If the electric lift of a mower's cutting deck fails, someone raises the deck by hand with a loose bar. This piece holds the bar on the lift lever.

Requirements, measured from the mouth downward:
- It lies along the flat side of the lever's back, which is 28 mm wide and 156 mm long, and becomes one with it.
- The bar is made for an 18 mm bore and must go in at least 100 mm.
- The bar's foot rests on an 8 × 22 mm dowel (ISO 2338).
- A clip near the mouth keeps the bar in. It needs a 7 mm cross hole.
- Raising the deck takes up to 280 N m about the lift shaft, which lies below the socket.
- Rain and clippings get in and must get out again.
- 250 a year.

A stock tube of 22 × 2 mm in S235 already has the 18 mm bore, so the piece is only sawn and cross-drilled. At 156 mm it is as long as the lever's back, which gives a long weld.

The dowel's hole is 110 mm down and reamed to 8 mm for a press fit. The dowel is 22 mm long, so it ends flush with the tube on both sides. The bar's foot stands on it 106 mm below the mouth.

Less than 280 N m reaches the mouth, so the bar's foot presses on the wall with less than 280 / 0.106 = 2.6 kN. The weld along the tube passes that into the lever.

The clip's 7 mm hole is 10 mm below the mouth. On the lever, the cross holes stand square to the back's flat side. With the mouth level with the back's top, that side shuts the far end of this one, so a clip can't pass through. The tube is therefore welded on 30 mm higher, so that this hole stands clear above the lever's back. A quarter turn would free the hole too, but the clip would then pierce the bar in the plane in which it bends, and leave an 18 mm bar only 42% of its strength there. The raised tube's weld is 126 mm long. The bar's foot also lies above the lift shaft, so the mouth too takes less than 2.6 kN. Over the 30 mm that stand free this makes 2.6 × 30 = 78 N m, and 78 000 / 577 mm³ = 135 MPa, which S235 bears. Both ends stay open, so water runs out past the dowel.

The model, in CadQuery:

```python
"""Lever socket. z = 0 is the mouth, and z runs down the tube. The bar stands on the cross pin; the hole near the mouth takes its clip.
The tube is welded on with its mouth 30 above the lever's back, so that the clip can pass through."""

import cadquery as cq

LEVER_BACK_L = 156
SOCKET_D = 22
SOCKET_WALL = 2

SOCKET_PIN_AT, SOCKET_PIN_D, SOCKET_HOLE = 110, 8, 7

tube = (
    cq.Workplane("XY")
    .circle(SOCKET_D / 2)
    .circle(SOCKET_D / 2 - SOCKET_WALL)
    .extrude(LEVER_BACK_L)
)
for down, d in ((10, SOCKET_HOLE), (SOCKET_PIN_AT, SOCKET_PIN_D)):
    tube = tube.cut(cq.Workplane("XZ").center(0, down).circle(d / 2).extrude(SOCKET_D, both=True))

result = tube
```
